This is the belly plate of a 5-inch racing quadcopter frame. It holds four arms against a second plate and carries the lower ends of two camera plates. Datum: frame centre, x across, y rearward.

- Arms: 12.6 mm wide, lying on the inner face at 35 degrees to y.
- M3 screws pass at (±15.25, ±15.25) and (±22.25, ±25.24), heads outside.
- Press nuts at (±28.73, ±34.50), flanges outside: 4.2 mm hole, shank 1.6 mm long. Nothing may stand proud under the arms.
- Camera plates: 2 mm thick, centred on x = ±15.25. Their tabs, 7 mm long and 2 mm deep, enter from inside, centred on y = −33.4. Their shoulders bear between y = −41.8 and −28.
- Each arm root presses outward with 42 N at its inner screw.
- Keep it light. Used outdoors.
- The shop routes sheet, but no carbon- or glass-fibre laminate.
- 2,000 a year.

The arms lie flat on this plate and the camera plates' tabs enter it square, so it is a routed sheet. With carbon and glass laminates ruled out, I take phenolic laminate. At 2 mm it hides the nuts' 1.6 mm shanks; 1.5 mm sheet would let them touch the arms.

Four lobes follow the arms at their full 12.6 mm width and end round the nuts, leaving 4.2 mm of sheet beside each 4.2 mm hole. Four triangular windows in the middle save about 0.7 g and leave an X of 2.8 mm ribs.

Two tapered fingers run forward to y = −43.4, past the camera plates' front shoulders. Their slots are 2.05 mm wide and 8.6 mm long with round ends, so the corners of a 7 mm tab bear in the curves and no square corner has to be cut. About 2 mm of sheet remains beside each slot at its front end, and more behind. A 0.3 mm lead-in on the inner face guides the tabs, so the plate is cut with that face up.

CAD program (CadQuery, mm):

```python
"""Main plate, drawn with its outer face up: the arms lie on the face at z = 0."""

from math import cos, radians, sin, sqrt, tan
import cadquery as cq

PLATE_T = 2
CORNER_R = 1  # windows
STACK_PITCH = 30.5  # flight controller standard, M3 on a square
ARM_ANGLE = 35  # off the fore-and-aft line
ARM_W = 12.6
STANDOFF_AT = 12.2  # along the arm
ARM_NUT_AT = 23.5
SCREW_HOLE_D = 3.2
BODY_L = 46
WAIST_W, WAIST_R = 38.4, 37
WAIST_BLEND_R = 10
LOBE_ROOT_R = 2
WINDOW_FIELD, RIB_W, RIB_ANGLE = 20, 2.8, 45
FINGER_TIP_Y, FINGER_TIP_R, FINGER_TAPER = -41.5, 1.9, 13
THROAT_R, CROTCH_R = 5, 1.4
CAMERA_BAY = 28.5  # full-size FPV camera standard, 28 to 28.5 wide
TAB_Y = -33.4
TAB_PLAY = 0.05  # over the measured sheet
TAB_SLOT_L, TAB_SLOT_W = 8.6, PLATE_T + TAB_PLAY  # a push fit: the tab's four corners bear in the round ends
TAB_LEAD = 0.3  # lead-in on the tabs and on the slots' inner mouths
NUT_SEAT_D = 4.2
ROOT = cq.Vector(STACK_PITCH / 2, STACK_PITCH / 2)
ALONG = cq.Vector(sin(radians(ARM_ANGLE)), cos(radians(ARM_ANGLE)))
ACROSS = cq.Vector(ALONG.y, -ALONG.x)
CAMERA_PLATE_X = (CAMERA_BAY + PLATE_T) / 2
QUARTERS = [(1, 1), (-1, 1), (-1, -1), (1, -1)]


def on_arm(along, across=0):
    return ROOT + ALONG * along + ACROSS * across


def on_arms(along):
    """The same place on all four arms."""
    return [(sx * on_arm(along).x, sy * on_arm(along).y) for sx, sy in QUARTERS]


def arm_edge(side, y):
    """Where an arm's outer (1) or inner (-1) edge crosses y."""
    start = on_arm(0, side * ARM_W / 2)
    return start + ALONG * ((y - start.y) / ALONG.y)


def corner(x, y):
    """Selects the upright edge at a corner of the outline."""
    return cq.selectors.NearestToPointSelector((x, y, PLATE_T / 2))


def half_plate():
    """The right half of the waisted, four-lobed outline with its camera finger."""
    waist = cq.Vector(WAIST_W / 2 + WAIST_R, 0)
    offset = waist - on_arm(0, ARM_W / 2)
    hip = on_arm(offset.dot(ALONG) - sqrt(WAIST_R**2 - offset.dot(ACROSS) ** 2), ARM_W / 2)
    notch = arm_edge(-1, BODY_L / 2)
    inner, end, outer = on_arm(ARM_NUT_AT, -ARM_W / 2), on_arm(ARM_NUT_AT + ARM_W / 2), on_arm(ARM_NUT_AT, ARM_W / 2)

    taper = radians(FINGER_TAPER)
    tip_half, tip_y = FINGER_TIP_R * cos(taper), FINGER_TIP_Y - FINGER_TIP_R * sin(taper)
    base_half = tip_half + (-BODY_L / 2 - tip_y) * tan(taper)
    throat_x = CAMERA_PLATE_X - base_half

    # the crotch is where the finger's flank meets the arm's inner edge
    crotch_depth = (CAMERA_PLATE_X + base_half - notch.x) / (tan(radians(ARM_ANGLE)) + tan(taper))
    crotch = arm_edge(-1, BODY_L / 2 + crotch_depth)

    return (
        cq.Workplane("XY")
        .moveTo(0, BODY_L / 2)
        .lineTo(notch.x, notch.y)
        .lineTo(inner.x, inner.y)
        .threePointArc((end.x, end.y), (outer.x, outer.y))
        .lineTo(hip.x, hip.y)
        .threePointArc((WAIST_W / 2, 0), (hip.x, -hip.y))
        .lineTo(outer.x, -outer.y)
        .threePointArc((end.x, -end.y), (inner.x, -inner.y))
        .lineTo(crotch.x, -crotch.y)
        .lineTo(CAMERA_PLATE_X + tip_half, tip_y)
        .threePointArc((CAMERA_PLATE_X, FINGER_TIP_Y - FINGER_TIP_R), (CAMERA_PLATE_X - tip_half, tip_y))
        .lineTo(throat_x, -BODY_L / 2)
        .lineTo(0, -BODY_L / 2)
        .close()
        .extrude(PLATE_T)
        .edges(corner(throat_x, -BODY_L / 2))
        .fillet(THROAT_R)
        .edges(corner(crotch.x, -crotch.y))
        .fillet(CROTCH_R)
        .edges(corner(notch.x, notch.y))
        .fillet(LOBE_ROOT_R)
        .edges(corner(hip.x, hip.y) + corner(hip.x, -hip.y))
        .fillet(WAIST_BLEND_R)
    )


def cross_windows():
    """Four triangles that leave an X of ribs."""
    windows = cq.Workplane("XY").rect(WINDOW_FIELD, WINDOW_FIELD).extrude(PLATE_T)
    for angle in (RIB_ANGLE, -RIB_ANGLE):
        rib = cq.Workplane("XY").rect(2 * WINDOW_FIELD, RIB_W).extrude(PLATE_T)
        windows = windows.cut(rib.rotate((0, 0, 0), (0, 0, 1), angle))
    return windows.edges("|Z").fillet(CORNER_R)


# The rim of the tab slot in the plate's lower face
slot_mouth = cq.selectors.BoxSelector(
    (CAMERA_PLATE_X - TAB_SLOT_W, TAB_Y - TAB_SLOT_L / 2, -PLATE_T / 2),
    (CAMERA_PLATE_X + TAB_SLOT_W, TAB_Y + TAB_SLOT_L / 2, PLATE_T / 2),
)

tab_slot = (
    cq.Workplane("XY")
    .center(CAMERA_PLATE_X, TAB_Y)
    .slot2D(TAB_SLOT_L, TAB_SLOT_W, 90)
    .extrude(PLATE_T)
)

plate = (
    half_plate()
    .cut(tab_slot)
    .faces("<Z")
    .edges(slot_mouth)
    .chamfer(TAB_LEAD)
    .mirror("YZ", union=True)
    .cut(cross_windows())
    .faces(">Z")
    .workplane(origin=(0, 0, 0))
    .pushPoints(on_arms(0) + on_arms(STANDOFF_AT))
    .hole(SCREW_HOLE_D)
    .pushPoints(on_arms(ARM_NUT_AT))
    .hole(NUT_SEAT_D)
)

result = plate
```
